At the top of a lift mast's innermost stage, a crosspiece must hold the two rails parallel and carry the end stop of the fork carriage. Datum: the rails' rear faces and the mast's middle plane.

- Each rail's rear flange runs from 180 to 250 off the middle; the piece joins the two.
- The next stage's flanges begin at 226 off the middle and slide past.
- Lift chains pass at 195 off the middle; their front edges are 17.6 behind the datum.
- The end stop is a bar 15 thick, 50 high and 356 long, screwed on from the front by four M10 x 25 screws at 60 and 130 each side, in one row.
- Load: if the chains are set wrongly, the carriage pushes the stop up with 26 kN, half at each end.
- 1,000 a year.

A plain flat bar does this job: S355, sawn to length, drilled and tapped.

It is 420 long. That puts 30 of each end on a rail's flange and leaves 16 to the stage that slides past. It is 12 thick, so the chains run 5.6 behind it. The stop's screws reach 10 into it, a full diameter of M10 thread.

The height of 100 is what holds the rails parallel, since it gives each end a long upright seam. The same seams take the stop's load: 13 kN over 100 mm is 130 N per mm, before counting the seams above and below.

The four M10 holes lie at mid-height, so the load doesn't favour one edge. It does favour the outer screws, since the carriage pushes the stop at its ends, outside them. These two take nearly all of it: about 13 kN each in shear, or 224 MPa across a 58 mm² thread. That holds, as even a class 8.8 screw shears only at about 480 MPa.

The part in OpenSCAD (millimetres):

```openscad
// Inner top tie.

$fn = 96;

TIE_H = 100;
INNER_TIE_T = 12;
INNER_TIE_L = 420;
CARRIAGE_STOP_YS = [-130, -60, 60, 130];

d = 10;
z = 0;
eps = 0.01;

// Round bores along +x, from these spots.
module bores(d, length, spots) {
    for (spot = spots)
        translate(spot)
            rotate([0, 90, 0])
                translate([0, 0, -eps])
                    cylinder(d = d, h = length + 2 * eps);
}

difference() {
    translate([0, -INNER_TIE_L / 2, -TIE_H / 2])
        cube([INNER_TIE_T, INNER_TIE_L, TIE_H]);
    bores(d, INNER_TIE_T, [for (y = CARRIAGE_STOP_YS) [0, y, z]]);
}
```
